Base of a small ducted quadcopter, 200,000 a year. In mm: x left, y back from the rotors' middle, z up from the ground.
- Motors ø7 × 16, can tops z 22, at (±39.5, ±28); lift 0.25 N each; two 0.6 leads each, led inward. Propellers ø42.
- Motor caps: rest on the motors' tubes at z 19.5; three loops each, with windows 3 wide, catch under barbs at z 16.
- Upper shell: rings ø57, ducts ø47, seams z 28.3 outside, 26.3 at ducts. Posts ø2.6 to 2.9 at (±52.6, ±50.7), (±59.6, ±11.1), (±16.8, ±41.1), (±29.7, 0), (0, 48.5).
- Nose: 25.7 wide, ahead of y −12; ears under (±16.8, −41.1).
- Circuit board: 22 × 46.9, underside z 27.3, front y −10.9, holes (−7.5, 0), (±7.5, 26).
- Battery, from behind: rails to x ±11.15, z 22.8 to 23.85.
- Connector, from above: 7.8 × 2.3 at (−4.3, −8.55); its three 0.5 blades, 2.5 apart, reach back to y −4.8.
- Light strip 2.2 high round each duct; emitters ø5 × 8.6 outward from x ±40.4, z 25.9.
- Parcel shock 100 g, with 4 g at each motor.

Everything hangs on this piece, so it is one ABS injection moulding. Each ring is a trough with a 0.9 mm skin that widens upward. It stays light, leaves the mould freely and takes the light strip.

Each motor stands in a slotted tube. A 6.9 mm land, 1.6 mm long, grips the foot of the 7 mm can by 0.04 to 0.13 mm, and three slots let the tube give.

Two of a pod's spokes are 1.1 × 2.5 mm. At 100 g, 4 g pulls with 3.9 N, or 1.3 N a spoke. Over 19 mm, held at both ends, that gives about 11 MPa. The joint at the ring is weaker: only the upper 1.3 mm of the spoke meets the wall, and its last 1.1 mm runs under the floor. Across that joint, about 1.7 mm deep, the same moment of 12.4 N mm gives about 23 MPa, where ABS yields at about 40. The third spoke is 3.6 mm wide with a groove underneath for the leads. Ribs narrow the groove to 1.15 mm and pinch the two 0.6 mm leads.

Three lugs a side, 8 mm long and 0.7 mm thick, carry the battery's rails. Windows in the bay's roof let straight steel form their tops. Another window locates the connector.

CAD program (CadQuery, mm):

```python
"""Lower frame."""

import math
import cadquery as cq

WALL = 1.0
DUCT_WALL = 0.95
SKIN = 0.9
DRAFT, BORE_DRAFT = 0.7, 0.52
SCREW_HEAD_H = 1.0
PILOT, CLEAR, COUNTERBORE, BOSS, STOUT_BOSS = 0.9, 1.4, 2.5, 2.6, 2.9
ROTOR_X, ROTOR_Y = 39.5, 28
ROTORS = {"front left": (1, -1, 120, -1, 45), "front right": (-1, -1, 60, 1, 129),
          "rear right": (-1, 1, 300, -1, 49), "rear left": (1, 1, 240, 1, 122)}
BORE_R, RING_R, RING_FOOT_R = 23.5, 28.5, 25.3
UNDER_Z = 22
BORE_SEAM_Z = 26.3
RIM_Z = 28.3
WAIST_R = 3.5
FAIRING_ANGLE = 120  # where each ring runs out straight to the fuselage
ROOT_X = 14.6
TAIL_X = 7
TAIL_Y = 53
RING_SCREW_R, RING_SCREW_ANGLES, ROOT_SCREW_ANGLE = 26.25, (60, -40), 150
SEAT_Z, PAD_Z, BUMP_D, RING_BUMP_D, BUMP_SLOPE = 23, 24, 4, 4.4, 22  # screw head's seat, foot of the shell's boss, bump round the head
WAIST_SCREW_X = 29.7
TAIL_SCREW_Y = 48.5
STUD_X, STUD_R, STUD_H = 42.7, 2.3, 1.1  # dome under each waist
SIDE_IR_X = 40.4
SIDE_IR_Z = 25.9
SIDE_IR_D = 5
DIMPLE_Y, DIMPLE_D, FOOT_DIMPLE_D, DIMPLE_H = 18, 2.2, 1.2, 0.25  # in the roof of the bay, and under each foot
MOTOR_D = 7
MOTOR_L = 16
MOTOR_Z = 22
POD_D, POD_LOW_D, POD_BORE, POD_TOP_Z, POD_PART_Z = 9.2, 8.85, 6.9, 19.5, 16
POD_FLOOR_Z, FOOT_D, FOOT_H, POD_SLOT, POD_LAND = 3.2, 3.8, 2.2, 2, 1.6
SPOKE_W, SPOKE_H, SPOKE_POD_Z, SPOKE_RING_Z, SPOKE_END_R = 1.1, 2.5, 17.8, 23.3, 24.6
CHANNEL_W, GROOVE_W, GROOVE_END_R = 3.6, 1.7, 26.6
PINCH_R, PINCH_L, PINCH_W = (9, 18), 1.2, 1.15  # ribs in the groove, which grip the two leads
BARB = 0.5
BARB_W = 2.4
BARB_H = 2
SEAM_Y = -12
NECK_X = 13
BUTTON_Y = 30
BAY_X, BAY_Z, BAY_FRONT_Y, BAY_REAR_Y = 11.3, 24, -8.3, 42.6
LUG_X, LUG_L, LUG_H, LUG_PITCH, LUGS = 10.2, 8, 0.7, 15, 3  # a row of lugs along each side carries the pack's rails
LUG_RAMP = 0.35
RAMP_L = 2
BOARD_T = 0.8
BOARD_W = 22
BOARD_Z = 27.3
BOARD_HOLES, BOARD_HOLE = [(-7.5, 0), (7.5, 26), (-7.5, 26)], 1.5  # two screws and a peg
CONNECTOR_X = -4.3
CONNECTOR_Y = (-9.7, -7.4)
CONNECTOR_W = 7.8
CONTACT_PITCH = 2.5
CONTACT_Y = -8.9
CONTACT_T = 0.5
CONTACT_L = 2.6
CONTACT_X = [CONNECTOR_X + k * CONTACT_PITCH for k in (-1, 0, 1)]
STRIP_R = BORE_R + DUCT_WALL + 0.02
LEDS = 15
LED_STEP = 16.5
STRIP_ARC, STRIP_MIDDLE = (LEDS - 1) * LED_STEP + 8, 18.5  # each of a ring's screws stands midway between two diodes


def polar(r, angle, about=(0, 0)):
    return about[0] + r * math.cos(math.radians(angle)), about[1] + r * math.sin(math.radians(angle))


def tan(angle):
    return math.tan(math.radians(angle))


def both_sides(points):
    """A closed outline from its +x half."""
    return [*points, *[(-x, y) for x, y in reversed(points)]]


def round_rings(angles, ends=(1, -1)):
    """Screw places on the rings; the angles are those of the rear left ring."""
    return [(s * x, e * y) for x, y in (polar(RING_SCREW_R, a, (ROTOR_X, ROTOR_Y)) for a in angles) for s in (1, -1) for e in ends]


CENTRES = [(s * ROTOR_X, e * ROTOR_Y) for s, e, *_ in ROTORS.values()]
POD_PLACES = [cq.Location(cq.Vector(s * ROTOR_X, e * ROTOR_Y, 0), cq.Vector(0, 0, 1), a) for s, e, a, *_ in ROTORS.values()]
ROOT_SCREWS = round_rings([ROOT_SCREW_ANGLE], [1]) + [(WAIST_SCREW_X, 0), (-WAIST_SCREW_X, 0)]
SHELL_SCREWS = round_rings(RING_SCREW_ANGLES) + ROOT_SCREWS
EAR_SCREWS = round_rings([ROOT_SCREW_ANGLE], [-1])
TAIL_SEAT_Z = BAY_Z + SCREW_HEAD_H
LUG_ENDS = [BAY_REAR_Y - k * LUG_PITCH for k in range(LUGS)]


def group(shapes):
    """Several shapes on one stack, to be joined or cut together."""
    return cq.Workplane("XY").newObject(shapes)


def thrice(shape, start=0):
    """Three copies of a shape, evenly round z."""
    return group([shape.rotate(cq.Vector(0, 0, 0), cq.Vector(0, 0, 1), start + a) for a in (0, 120, 240)])


def between(lower, z0, upper, z1):
    """A ruled solid from one polygon at z0 to another at z1."""
    return cq.Solid.makeLoft([cq.Wire.makePolygon([cq.Vector(x, y, z) for x, y in points], close=True) for points, z in ((lower, z0), (upper, z1))], True)


def block(x0, x1, y0, y1, root, end, draft=0.0):
    """A rib or pocket of these sizes at its free end, growing by the draft toward its root."""
    corners = lambda g: [(min(x0, x1) - g, min(y0, y1) - g), (max(x0, x1) + g, min(y0, y1) - g), (max(x0, x1) + g, max(y0, y1) + g), (min(x0, x1) - g, max(y0, y1) + g)]
    return between(corners(abs(end - root) * tan(draft)), root, corners(0), end)


def peg(at, d, root, end, draft=0.0):
    """A boss or hole of diameter d at its free end, growing by the draft toward its root."""
    (z0, r0), (z1, r1) = sorted([(root, d / 2 + abs(end - root) * tan(draft)), (end, d / 2)])
    foot, up = cq.Vector(*at, z0), cq.Vector(0, 0, 1)
    return cq.Solid.makeCone(r0, r1, z1 - z0, foot, up) if draft else cq.Solid.makeCylinder(d / 2, z1 - z0, foot, up)


def dimple(at, d, face):
    """A shallow dish in a face that looks down."""
    return peg(at, d - 2 * DIMPLE_H, face - 0.1, face + DIMPLE_H, 45)


def across(points, x0, x1):
    """A side view (y, z) drawn out from x0 to x1."""
    return cq.Workplane("YZ", origin=(x0, 0, 0)).polyline(points).close().extrude(x1 - x0).val()


def along_x(at, d, x0, x1):
    return cq.Solid.makeCylinder(d / 2, abs(x1 - x0), cq.Vector(min(x0, x1), *at), cq.Vector(1, 0, 0))


def turned(points):
    """An outline (r, z) turned about z."""
    return cq.Workplane("XZ").polyline(points).close().revolve(360, (0, 0, 0), (0, 1, 0)).val()


def fairing_y(r, x):
    """Where the straight run-out of a ring of radius r crosses x."""
    px, py = polar(r, FAIRING_ANGLE, (ROTOR_X, ROTOR_Y))
    return py - (px - x) * tan(FAIRING_ANGLE - 90)


def ring_plan(r, z, tail):
    """Plan of the four rings at radius r, with waists and run-outs, and with the stern drawn in by the tail."""
    inset, rear = RING_R - r, (ROTOR_X, ROTOR_Y)
    waist_x = ROTOR_X + math.sqrt((RING_R + WAIST_R) ** 2 - ROTOR_Y ** 2)
    leave, join = polar(r, FAIRING_ANGLE, rear), polar(r, -math.degrees(math.asin(ROTOR_Y / (RING_R + WAIST_R))), rear)
    front = lambda p: (p[0], -p[1])
    right = lambda p: (-p[0], p[1])
    root = (NECK_X - 2, fairing_y(r, NECK_X - 2))
    hip = (ROOT_X - inset / 4, fairing_y(r, ROOT_X - inset / 4))
    stern = (TAIL_X - inset / 8 - tail / 5, TAIL_Y - inset / 4 - tail)
    side, waist = (ROTOR_X + r, ROTOR_Y), (waist_x - WAIST_R - inset, 0)
    return (
        cq.Workplane("XY", origin=(0, 0, z))
        .moveTo(*front(root))
        .lineTo(*front(leave))
        .threePointArc(front(side), front(join))
        .threePointArc(waist, join)
        .threePointArc(side, leave)
        .lineTo(*hip)
        .lineTo(*stern)
        .lineTo(*right(stern))
        .lineTo(*right(hip))
        .lineTo(*right(leave))
        .threePointArc(right(side), right(join))
        .threePointArc(right(waist), right(front(join)))
        .threePointArc(right(front(side)), right(front(leave)))
        .lineTo(*right(front(root)))
        .close()
        .val()
    )


def spoke_top(r):
    return SPOKE_POD_Z + (r - POD_D / 2) * (SPOKE_RING_Z - SPOKE_POD_Z) / (BORE_R - POD_D / 2)


def spoke_bar(r0, r1, width, top, bottom):
    """A bar along +x whose upper and lower faces lie so far under the spoke's sloping back."""
    points = [(r0, spoke_top(r0) - bottom), (r1, spoke_top(r1) - bottom), (r1, spoke_top(r1) - top), (r0, spoke_top(r0) - top)]
    return cq.Workplane("XZ", origin=(0, width / 2, 0)).polyline(points).close().extrude(width).val()


def pod():
    """A motor pod with its foot, barbs and three spokes; the channel spoke points along +x."""
    outline = (
        cq.Sketch()
        .polygon([(0, 0), (FOOT_D / 2, 0), (FOOT_D / 2, FOOT_H), (POD_LOW_D / 2, FOOT_H), (POD_D / 2, POD_PART_Z),
                  (POD_D / 2 - 0.05, POD_TOP_Z), (0, POD_TOP_Z), (0, 0)])
        .vertices(cq.selectors.NearestToPointSelector((FOOT_D / 2, 0, 0)) + cq.selectors.NearestToPointSelector((POD_LOW_D / 2, FOOT_H, 0)))
        .fillet(1.2)
    )
    barb = (
        cq.Workplane("XZ", origin=(0, BARB_W / 2, 0))
        .polyline([(POD_D / 2 - 0.4, POD_PART_Z), (POD_D / 2 + BARB, POD_PART_Z), (POD_D / 2 + BARB, POD_PART_Z + 0.5),
                   (POD_D / 2 - 0.4, POD_PART_Z + BARB_H)])
        .close()
        .extrude(BARB_W)
        .val()
    )
    seat = block(2.3, POD_BORE / 2 + 0.2, -WALL / 2, WALL / 2, POD_FLOOR_Z - 0.2, MOTOR_Z - MOTOR_L, DRAFT)
    return (
        cq.Workplane("XZ")
        .placeSketch(outline)
        .revolve(360, (0, 0, 0), (0, 1, 0))
        .union(thrice(spoke_bar(MOTOR_D / 2 + 0.2, SPOKE_END_R, SPOKE_W, 0, SPOKE_H)))
        .union(spoke_bar(MOTOR_D / 2 + 0.2, SPOKE_END_R, CHANNEL_W, 0, SPOKE_H))
        .union(thrice(barb, 60))
        .cut(pod_bore())
        .cut(thrice(pod_slot()))
        .union(thrice(seat, 60))  # seats under the motor, which leave room for its leads
        .cut(group([peg((0, 0), FOOT_D - 2 * WALL - 0.4, POD_FLOOR_Z + 1, WALL + 0.3, 2), dimple((0, 0), FOOT_DIMPLE_D, 0)]))
        .val()
    )


def pod_bore():
    """A straight land grips the foot of the motor's can; the cap steadies its head."""
    foot, mouth = MOTOR_Z - MOTOR_L, POD_TOP_Z - 0.4
    land, loose = foot + POD_LAND, MOTOR_D / 2 + 0.02
    wide = loose + (mouth - land) * tan(BORE_DRAFT)
    return turned([(0, POD_FLOOR_Z), (POD_BORE / 2 - 0.05, POD_FLOOR_Z), (POD_BORE / 2, foot), (POD_BORE / 2, land), (loose, land + 0.3), (wide, mouth),
                   (wide + 0.3, POD_TOP_Z + 0.1), (0, POD_TOP_Z + 0.1)])


def pod_slot():
    return block(POD_BORE / 2 - 0.35, POD_D, -POD_SLOT / 2, POD_SLOT / 2, 0, SPOKE_POD_Z - SPOKE_H - 0.4, DRAFT)


def lead_way():
    """The groove under a channel spoke with its pinching ribs, and the hole by which it enters the frame."""
    ribs = [block(r - PINCH_L / 2, r + PINCH_L / 2, s * PINCH_W / 2, s * GROOVE_W, 0, RIM_Z) for r in PINCH_R for s in (1, -1)]
    return [spoke_bar(POD_BORE / 2 - 0.2, BORE_R + DUCT_WALL + 0.2, GROOVE_W, WALL, SPOKE_H + 1).cut(*ribs),
            block(BORE_R + DUCT_WALL, GROOVE_END_R, -GROOVE_W / 2, GROOVE_W / 2, UNDER_Z - 2, PAD_Z + 1)]


def bay(grow=0.0):
    """The battery's recess under the frame, which opens out to the full width at the tail."""
    plan = both_sides([(BAY_X + grow, BAY_FRONT_Y - grow), (BAY_X + grow, BAY_REAR_Y - grow * 0.4), (BAY_X + 1 + grow * 0.4, BAY_REAR_Y + 1 - grow),
                       (ROOT_X + 1 + grow, BAY_REAR_Y + 1 - grow), (ROOT_X + 1 + grow, TAIL_Y + 1 + grow)])
    return between(plan, UNDER_Z - 1 - grow, plan, BAY_Z + grow)


def nose_gap(grow, root, end):
    return block(-NECK_X - grow, NECK_X + grow, -70, SEAM_Y + grow, root, end, DRAFT)


def frame_body(inset=0.0):
    """The frame's outside; with an inset, the room within."""
    flare = (RING_R - RING_FOOT_R) / (RIM_Z - UNDER_Z)
    radius = lambda z: RING_FOOT_R + (z - UNDER_Z) * flare - inset * math.hypot(1, flare)
    low, high = UNDER_Z + inset, RIM_Z + inset
    body = cq.Solid.makeLoft([ring_plan(radius(z), z, 0.85 * inset) for z in (low, high)], True)
    return body.cut(bay(inset), nose_gap(inset, UNDER_Z - 1, RIM_Z + 1))


def emitter_way(side):
    way = along_x((0, SIDE_IR_Z), SIDE_IR_D + 0.1, side * (SIDE_IR_X + 1.1), side * (SIDE_IR_X + 13))
    return way.fuse(block(side * (SIDE_IR_X + 1.1), side * (SIDE_IR_X + 13), -SIDE_IR_D / 2 - 0.05, SIDE_IR_D / 2 + 0.05, SIDE_IR_Z, RIM_Z + 2))


def lug_windows():
    """Steel reaches down through the bay's roof to form the top of each lug, with the ramp at its rear end."""
    top = UNDER_Z + LUG_H
    return [across([(y - LUG_L, top), (y - RAMP_L, top), (y, top - LUG_RAMP), (y, BAY_Z + 2), (y - LUG_L, BAY_Z + 2)], s * LUG_X, s * BAY_X) for y in LUG_ENDS for s in (1, -1)]


def lug(side, end):
    plan = [(side * x, y) for x, y in ((LUG_X, end - LUG_L), (BAY_X + 0.3, end - LUG_L), (BAY_X + 0.3, end), (LUG_X + LUG_RAMP, end), (LUG_X, end - 1))]
    return between(plan, UNDER_Z, plan, UNDER_Z + LUG_H)


def wire_gate():
    return block(-BOARD_W / 2, BOARD_W / 2, SEAM_Y - 1, SEAM_Y + WALL + 0.5, RIM_Z + 1, BAY_Z + SKIN, DRAFT)


def contact_window():
    """Locates the bay connector's housing all round; its blades pass by three slots."""
    housing = block(CONNECTOR_X - CONNECTOR_W / 2 - 0.1, CONNECTOR_X + CONNECTOR_W / 2 + 0.1, CONNECTOR_Y[0] - 0.1, CONNECTOR_Y[1] + 0.1, BAY_Z + 2, UNDER_Z - 1, DRAFT)
    return housing.fuse(*[block(x - CONTACT_T, x + CONTACT_T, CONTACT_Y, CONNECTOR_Y[1] + CONTACT_L + 0.3, BAY_Z + 2, BAY_Z - 0.5, DRAFT) for x in CONTACT_X])


def strip_stop(side, end):
    """A rib on the duct's wall, against which the light strip's outer end is laid."""
    rib = block(BORE_R + 0.3, STRIP_R + 0.6, 0, SKIN, UNDER_Z + 0.5, BORE_SEAM_Z - 0.2)
    rib = rib.rotate(cq.Vector(0, 0, 0), cq.Vector(0, 0, 1), STRIP_MIDDLE + STRIP_ARC / 2 + 0.3).translate(cq.Vector(ROTOR_X, ROTOR_Y, 0))
    rib = rib if side > 0 else rib.mirror("YZ")
    return rib if end > 0 else rib.mirror("XZ")


deck = BAY_Z + SKIN
frame = cq.Workplane(obj=frame_body()).cut(frame_body(SKIN)).cut(wire_gate())

# duct walls, which back the light strips over their whole height
duct = turned([(BORE_R - 1, UNDER_Z + 0.3), (BORE_R + WALL + 0.5, UNDER_Z + 0.3), (BORE_R + WALL + 0.5, UNDER_Z + 1.1), (BORE_R + DUCT_WALL + 3 * tan(DRAFT), BORE_SEAM_Z - 3),
               (BORE_R + DUCT_WALL, BORE_SEAM_Z), (BORE_R - 1, BORE_SEAM_Z)])
frame = frame.union(group([duct.translate(cq.Vector(*at, 0)) for at in CENTRES]))
frame = frame.union(group([strip_stop(s, e) for s, e, *_ in ROTORS.values()]))

slope = turned([(RING_FOOT_R + 0.2, UNDER_Z - 1), (RING_R + 1, UNDER_Z - 1), (RING_R + 1, UNDER_Z + 4 * tan(BUMP_SLOPE)), (RING_FOOT_R + 0.2, UNDER_Z + 0.2 * tan(BUMP_SLOPE))])
slopes = [slope.translate(cq.Vector(*at, 0)) for at in CENTRES]
bumps = [peg(at, RING_BUMP_D, PAD_Z, UNDER_Z).cut(*slopes) for at in round_rings(RING_SCREW_ANGLES)]
frame = frame.union(group([*bumps, *[peg(at, RING_BUMP_D, PAD_Z, UNDER_Z) for at in ROOT_SCREWS]]))
room = frame_body(WALL / 2)
frame = frame.union(group([peg(at, RING_BUMP_D, RIM_Z, PAD_Z, 1).cut(room) for at in round_rings(RING_SCREW_ANGLES)]))
frame = frame.cut(group([peg(at, (STOUT_BOSS if at in ROOT_SCREWS else BOSS) + 0.1, RIM_Z + 1, PAD_Z, DRAFT) for at in SHELL_SCREWS]))
frame = frame.union(group([peg(at, STOUT_BOSS + 0.4, UNDER_Z + 0.3, PAD_Z - 0.6) for at in EAR_SCREWS]))
frame = frame.cut(group([peg(at, STOUT_BOSS + 0.1, RIM_Z + 1, PAD_Z - 0.6, DRAFT) for at in EAR_SCREWS]))
frame = frame.cut(group([peg(at, 2 * BORE_R - 0.06, RIM_Z, UNDER_Z - 1, DRAFT) for at in CENTRES]))

motor_pod, leads = pod(), lead_way()
frame = frame.union(group([motor_pod.moved(place) for place in POD_PLACES]))
frame = frame.cut(group([way.moved(place) for place in POD_PLACES for way in leads]))

for s in (1, -1):  # studs, emitter cradles, floor ribs and battery lugs
    stud = (
        cq.Workplane("XY", origin=(s * STUD_X, 0, UNDER_Z + (STUD_R ** 2 - STUD_H ** 2) / (2 * STUD_H)))
        .sphere((STUD_R ** 2 + STUD_H ** 2) / (2 * STUD_H))
        .intersect(peg((s * STUD_X, 0), 8, UNDER_Z - 2, UNDER_Z + 0.2))
    )
    frame = (
        frame.union(stud)
        .union(block(s * (SIDE_IR_X + 2), s * (SIDE_IR_X + 5), -3, 3, UNDER_Z + 0.5, SIDE_IR_Z - 1.4))
        .cut(group([emitter_way(s)]))
        .union(group([block(s * (BAY_X + 0.5), s * x, y - WALL / 2, y + WALL / 2, UNDER_Z + 0.5, BAY_Z - 0.3) for x, y in ((21, 11.5), (16.2, 20))]))
        .union(group([lug(s, y) for y in LUG_ENDS]))
    )

frame = frame.union(peg((0, DIMPLE_Y), DIMPLE_D + 1, deck - 0.2, deck + DIMPLE_H, 45))
frame = frame.cut(group([*lug_windows(), contact_window(), dimple((0, DIMPLE_Y), DIMPLE_D, BAY_Z)]))
frame = frame.union(group([peg(at, BOSS + 0.4, deck - 0.2, BOARD_Z, DRAFT) for at in [*BOARD_HOLES, (BOARD_HOLES[1][0], 0), (0, BUTTON_Y)]]))  # posts under the board and its switch
frame = frame.union(peg(BOARD_HOLES[2], BOARD_HOLE - 0.2, BOARD_Z, BOARD_Z + BOARD_T))
frame = frame.cut(group([peg(at, PILOT + 0.05, BOARD_Z + 1, BAY_Z - 1) for at in BOARD_HOLES[:2]]))
frame = frame.union(peg((0, TAIL_SCREW_Y), BUMP_D + 0.3, deck - 0.2, TAIL_SEAT_Z + 1))
frame = frame.union(block(-BAY_X + 1.5, BAY_X - 1.5, BAY_REAR_Y + 1.2, BAY_REAR_Y + 1.2 + WALL, deck - 0.2, deck + 1))
frame = frame.union(group([block(x - WALL / 2, x + WALL / 2, BAY_REAR_Y + 1.5, TAIL_Y - 1.3, deck - 0.2, deck + 1) for x in (-4.5, 4.5)]))
frame = frame.cut(block(-BAY_X + 1.5, BAY_X - 1.5, BAY_REAR_Y + 1.4, BAY_REAR_Y + 2, BAY_Z - 1, BAY_Z + 0.2))  # seam across the tail
frame = frame.cut(group([peg(at, COUNTERBORE, UNDER_Z - 1, SEAT_Z) for at in SHELL_SCREWS] + [peg((0, TAIL_SCREW_Y), COUNTERBORE, BAY_Z - 1, TAIL_SEAT_Z)]))
frame = frame.cut(group([peg(at, CLEAR, UNDER_Z - 1, RIM_Z) for at in [*SHELL_SCREWS, *EAR_SCREWS, (0, TAIL_SCREW_Y)]]))

result = frame
```
